The rear half of a parcel drone's hull covers the electronics and carries a few units. Datum: craft's centre on the ground, y aft, z up, in mm.
- The front half meets it at y = 0. Its lip reaches 12 in, with its outer face 1.75 in from the hull's outside.
- It hangs under a deck at z = 445.6 by M3 screws at (±112, 47) and (±51, 160).
- Power board: underside z = 381.1, M3 at (±36, 68).
- Canopy: underside z = 500.8, M4 at 155 out on both rear diagonals.
- Arm roots, 42 across, leave along those diagonals at z = 467.
- Leg sockets, 30 × 62, pass through, centred on y = 0 and leaning 20°, feet outward; their axes are at x = ±99.7 at the deck's underside, z = 445.6.
- Floor underside z = 369. Below it a 0.19 kg radio, M3 at (±20, 18) and (±20, 48); above it a contactor, M3 at (±15, 132).
- An M10 stop switch faces aft at z = 410.
- Warm air must escape; rain, salt and sun.
- 100 a year.

This is a cover with many fixing points, and 100 a year don't pay for a large mould. I print it in ASA, which stands sun, then fill and paint it to seal the layers.

The skin is 1.6 mm thick, which leaves 0.15 mm for glue round the front half's lip. Screws need more depth than that, so 10.4 mm bosses take heat-set inserts for deck, board and canopy. Brackets 3 mm thick tie the two rearmost deck bosses to the walls, and blocks tie the canopy bosses into the arm stubs. At the radio and contactor screws the floor grows to 4 mm, and the switch has a pad 22 mm across.

The arm openings are 43 mm, so the hull stays 0.5 mm clear of the roots and takes no arm load. Thirteen 4 mm vents in the tail rise inward at 45°, so that water runs out of them.

The model, in FreeCAD:

```python
"""Hull tail."""

import math

import FreeCAD as App
import Part
from FreeCAD import Vector

ARM_Z = 467
ARM_ANGLES = [-135, -45, 45, 135]
CLEAR = {2: 2.4, 2.5: 2.9, 3: 3.4, 4: 4.5}
INSERT_HOLE = {3: 4, 4: 5}
HULL_WALL, HULL_FLOOR, HULL_SHOULDER, HULL_TOP = 1.6, 369, 436, 494
BELLY_ROWS = [(HULL_FLOOR, 45, 184, 52), (382, 57, 197, 66), (399, 57.5, 197.5, 74), (434, 58, 198.5, 86), (468, 59, 200, 96), (497, 62, 200, 100)]  # z, nose half width, half length, half beam
WING_ROWS = [(HULL_SHOULDER, 62, 126, 121, 74), (446, 66, 134, 128, 83), (498, 66, 134, 128, 83)]  # z, two corners of an octagon
STUB_END = 163
STUB_ROWS = [(112, 42, 30.5, 12), (150, 30, 28.5, 14), (STUB_END, 27, 25, 22)]  # x, half width, depth under the arm's axis, corner radius
RIM = [(62, 200), (75.5, 163), (85, 126.5), (96.5, 134.5), (134.5, 96.5), (128, 85)]  # a quarter of the top outline
UPSTAND = 5
VENT_D, VENT_PITCH, VENT_ROWS = 4, 13, [(7, 378.5, 193.5), (6, 372.5, 187.5)]  # count, z, y
HULL_BOSS, END_BOSS, BOSS_W, PAD_TOP = (112, 47), (51, 160), 10.4, HULL_FLOOR + 4  # eight screws hang the hull on the lower plate
SWITCH_AT = (0, 198.5, 410)
SWITCH_D = 10
SWITCH_PAD = (22, 3)
CANOPY_WALL, LIP_TOP, CANOPY_SCREW_R = 1.2, 502, 155
CANOPY_INSERT_Z = 496.5
CANOPY_LEDGE = [(150, 5), (159, 18), (STUB_END - 2, 18)]  # along and across the arm: a block ties each boss into the stub's end
PLATE_T, FRAME_GAP = 1.9, 39
DECK_Z, UPPER_Z = ARM_Z - FRAME_GAP / 2, ARM_Z + FRAME_GAP / 2
CONTACTOR_Y = 132
MODULE_PITCH = 30
BOARD_Z = 381.1
BOARD_HOLES = (36, 68)
COLLAR_D = 42
LEG_SPLAY = 20
SKID_X = 255
FOOT_D = 38
SKID_Z = FOOT_D / 2
LEG_TOP = (DECK_Z - PLATE_T - SKID_Z) / math.cos(math.radians(LEG_SPLAY))  # from the skid's axis to the lower plate, along the leg
CUP_FLANGE = (30, 62)
LEG_OPENING, OPENING_LAND = (CUP_FLANGE[0] + 4, CUP_FLANGE[1] + 1.2), ((80, 124), (434.5, 437.8))  # in the hull; x and z of a level cut that leaves its slanted edges blunt
RADIO_SCREWS = [(x, y) for x in (-20, 20) for y in (18, 48)]


def sind(a):
    return math.sin(math.radians(a))


def cosd(a):
    return math.cos(math.radians(a))


def quad(x, y):
    return [(-x, -y), (x, -y), (x, y), (-x, y)]


def circle_of(d, count, start=0):
    return [(d / 2 * cosd(start + 360 * k / count), d / 2 * sind(start + 360 * k / count)) for k in range(count)]


def all_round(quarter):
    """A whole outline, anticlockwise, from the corners of one quarter listed from nose to beam."""
    right = [(x, -y) for x, y in quarter] + quarter[::-1]
    return right + [(-x, y) for x, y in right[::-1]]


def rounded(points, radii):
    """A closed wire through the points, with a radius for each corner."""
    corners = []
    for k, (p, r) in enumerate(zip(points, radii)):
        if not r:
            corners.append((p, None, p))
            continue
        u = (points[k - 1] - p).normalize()
        v = (points[(k + 1) % len(points)] - p).normalize()
        half = u.getAngle(v) / 2
        bisector = (u + v).normalize()
        reach = r / math.tan(half)
        middle = p + bisector * (r / math.sin(half) - r)
        corners.append((p + u * reach, middle, p + v * reach))
    edges = []
    for k, (start, middle, end) in enumerate(corners):
        if middle is not None:
            edges.append(Part.Arc(start, middle, end).toShape())
        edges.append(Part.LineSegment(end, corners[(k + 1) % len(corners)][0]).toShape())
    return Part.Wire(edges)


def outline(points, z, r=0, inset=0):
    """A level wire from anticlockwise points, moved inward and then rounded."""
    points = [Vector(x, y, z) for x, y in points]
    moved = []
    for k, p in enumerate(points):
        a = (p - points[k - 1]).normalize()
        b = (points[(k + 1) % len(points)] - p).normalize()
        m, n = Vector(-a.y, a.x, 0), Vector(-b.y, b.x, 0)
        moved.append(p + (m + n) * (inset / (1 + m.dot(n))))
    return rounded(moved, [r] * len(moved))


def prism(points, start, end, r=0, inset=0):
    return Part.Face(outline(points, start, r, inset)).extrude(Vector(0, 0, end - start))


def rods(points, along, d, length):
    """A cylinder from each of a list of points."""
    return [Part.makeCylinder(d / 2, length, Vector(*p), along) for p in points]


def block(x, y, z):
    """A box between three pairs of limits."""
    x, y, z = sorted(x), sorted(y), sorted(z)
    return Part.makeBox(x[1] - x[0], y[1] - y[0], z[1] - z[0], Vector(x[0], y[0], z[0]))


def level(points, z):
    return [(x, y, z) for x, y in points]


def both(v):
    return (-v, v)


NY = Vector(0, -1, 0)
PZ = Vector(0, 0, 1)
NZ = Vector(0, 0, -1)
HULL_HOLES = quad(*HULL_BOSS) + quad(*END_BOSS)
CANOPY_HOLES = circle_of(2 * CANOPY_SCREW_R, 4, ARM_ANGLES[0])
CONTACTOR_HOLES = [(x, CONTACTOR_Y) for x in both(MODULE_PITCH / 2)]


def on_arms(shape):
    return [shape.rotated(Vector(0, 0, 0), PZ, a) for a in ARM_ANGLES]


def belly_section(z, nose, length, beam, inset):
    nose, length, beam = nose - inset, length - inset, beam - inset
    r = max(6 - inset, 2)
    # the side is an arc about (cx, 0); its corners with nose and tail are rounded about (fx, fy)
    side_r = (length ** 2 + (beam - nose) ** 2) / (2 * (beam - nose))
    cx = beam - side_r
    fy = length - r
    fx = cx + math.sqrt((side_r - r) ** 2 - fy ** 2)
    angle = math.atan2(fy, fx - cx)
    middle = (angle + math.pi / 2) / 2
    corner = [(fx, length)] + [(fx + r * math.cos(a), fy + r * math.sin(a)) for a in (middle, angle)]
    p = [Vector(x, y, z) for x, y in all_round(corner)]
    return Part.Wire([
        Part.LineSegment(p[11], p[0]).toShape(),
        Part.Arc(p[0], p[1], p[2]).toShape(),
        Part.Arc(p[2], Vector(beam, 0, z), p[3]).toShape(),
        Part.Arc(p[3], p[4], p[5]).toShape(),
        Part.LineSegment(p[5], p[6]).toShape(),
        Part.Arc(p[6], p[7], p[8]).toShape(),
        Part.Arc(p[8], Vector(-beam, 0, z), p[9]).toShape(),
        Part.Arc(p[9], p[10], p[11]).toShape(),
    ])


def stub_section(x, half, depth, r, inset):
    corners = [(inset - half, inset - depth), (half - inset, inset - depth), (half - inset, 33), (inset - half, 33)]
    return rounded([Vector(x, y, ARM_Z + z) for y, z in corners], [r - inset, r - inset, 0, 0])


def belly(inset):
    return Part.makeLoft([belly_section(z + inset * (1 if k == 0 else 0.4), *row, inset * (0.4 if k == 0 else 1)) for k, (z, *row) in enumerate(BELLY_ROWS)], True, True)


def hull_form(inset):
    """The hull as one solid: belly with nose and tail, the wide deck, four flaring arm stubs."""
    stub = Part.makeLoft([stub_section(x - inset * (x == STUB_END), *row, inset) for x, *row in STUB_ROWS], True, True)
    deck = Part.makeLoft([outline(all_round([(a, b), (c, d)]), z + inset * (1 if k == 0 else 0.4), 12 - inset, inset * (0.5 if k == 0 else 1)) for k, (z, a, b, c, d) in enumerate(WING_ROWS)], True, True)
    form = belly(inset).fuse(deck).removeSplitter()
    form = form.fuse(on_arms(stub)).removeSplitter()
    return form.common(block(both(300), both(300), (300, HULL_TOP - inset)))


def hull_shell():
    floor = HULL_FLOOR + HULL_WALL
    brackets = []  # from the walls to the lower plate's ends
    inside = belly(HULL_WALL / 2)
    for x, y in quad(*END_BOSS):
        side = math.copysign(1, x)
        corners = [(x, DECK_Z - 2), (x + side * 25, DECK_Z - 2), (x + side * 25, HULL_SHOULDER - 22), (x, HULL_SHOULDER + 1)]
        profile = Part.makePolygon([Vector(a, y - 1.5, b) for a, b in corners + corners[:1]])
        brackets.append(Part.Face(profile).extrude(Vector(0, 3, 0)).common(inside))

    ledge = prism([(x, -y) for x, y in CANOPY_LEDGE] + CANOPY_LEDGE[::-1], UPPER_Z + 3, HULL_TOP + UPSTAND - 0.2)
    ledge = ledge.fuse(block((CANOPY_LEDGE[1][0], STUB_END - 1), both(CANOPY_LEDGE[1][1]), (UPPER_Z + 3, HULL_TOP - 1))).removeSplitter()

    shell = hull_form(0)
    shell = shell.fuse(prism(all_round(RIM), HULL_TOP, HULL_TOP + UPSTAND, 3, inset=2)).removeSplitter()
    shell = shell.cut(hull_form(HULL_WALL))
    shell = shell.cut(prism(all_round(RIM), HULL_TOP - 4, LIP_TOP, 2.5, inset=2 + HULL_WALL))
    shell = shell.fuse(brackets).removeSplitter()
    shell = shell.fuse(on_arms(ledge)).removeSplitter()
    shell = shell.cut(on_arms(Part.makeCylinder(COLLAR_D / 2 + 0.5, 6, Vector(STUB_END - 4, 0, ARM_Z), Vector(1, 0, 0))))
    for points, foot, top in ((HULL_HOLES, HULL_SHOULDER + 1, DECK_Z - 2), (quad(*BOARD_HOLES), floor - 0.6, BOARD_Z)):
        shell = shell.fuse(rods(level(points, foot), PZ, BOSS_W, top - foot)).removeSplitter()  # bosses for heat-set inserts
        shell = shell.cut(rods(level(points, top), NZ, INSERT_HOLE[3], 7))
    shell = shell.fuse(rods(level(CANOPY_HOLES, UPPER_Z + 3), PZ, BOSS_W, LIP_TOP - CANOPY_WALL - UPPER_Z - 3)).removeSplitter()
    shell = shell.cut(rods(level(CANOPY_HOLES, UPPER_Z + 3), PZ, INSERT_HOLE[4], 15))
    shell = shell.cut(rods(level(CANOPY_HOLES, CANOPY_INSERT_Z), PZ, INSERT_HOLE[4] + 1, 10))
    for s in (-1, 1):  # openings for the leg sockets
        opening = block(both(LEG_OPENING[0] / 2), both(LEG_OPENING[1] / 2), (LEG_TOP - 34, LEG_TOP + 2))
        opening.Placement = App.Placement(Vector(s * SKID_X, 0, SKID_Z), App.Rotation(Vector(0, 1, 0), -s * LEG_SPLAY)) * opening.Placement
        shell = shell.cut(opening)
    for s in (-1, 1):
        shell = shell.cut(block([s * x for x in OPENING_LAND[0]], both(LEG_OPENING[1] / 2), OPENING_LAND[1]))
    for s in (-1, 1):
        vents = [((k - (count - 1) / 2) * VENT_PITCH, s * (y + 2), z - 2) for count, z, y in VENT_ROWS for k in range(count)]
        shell = shell.cut(rods(vents, Vector(0, -s, 1), VENT_D, 7))
    return shell


tail = hull_shell().common(block(both(300), (0, 300), (300, 600)))
tail = tail.fuse(rods(level(RADIO_SCREWS + CONTACTOR_HOLES, HULL_FLOOR + 1), PZ, 9, PAD_TOP - HULL_FLOOR - 1)).removeSplitter()
tail = tail.cut(rods(level(RADIO_SCREWS + CONTACTOR_HOLES, HULL_FLOOR), PZ, CLEAR[3], 5))
tail = tail.fuse(rods([SWITCH_AT], NY, *SWITCH_PAD)).removeSplitter()
tail = tail.cut(rods([SWITCH_AT], NY, SWITCH_D + 0.4, 5))

result = tail.removeSplitter()
Part.show(result)
```
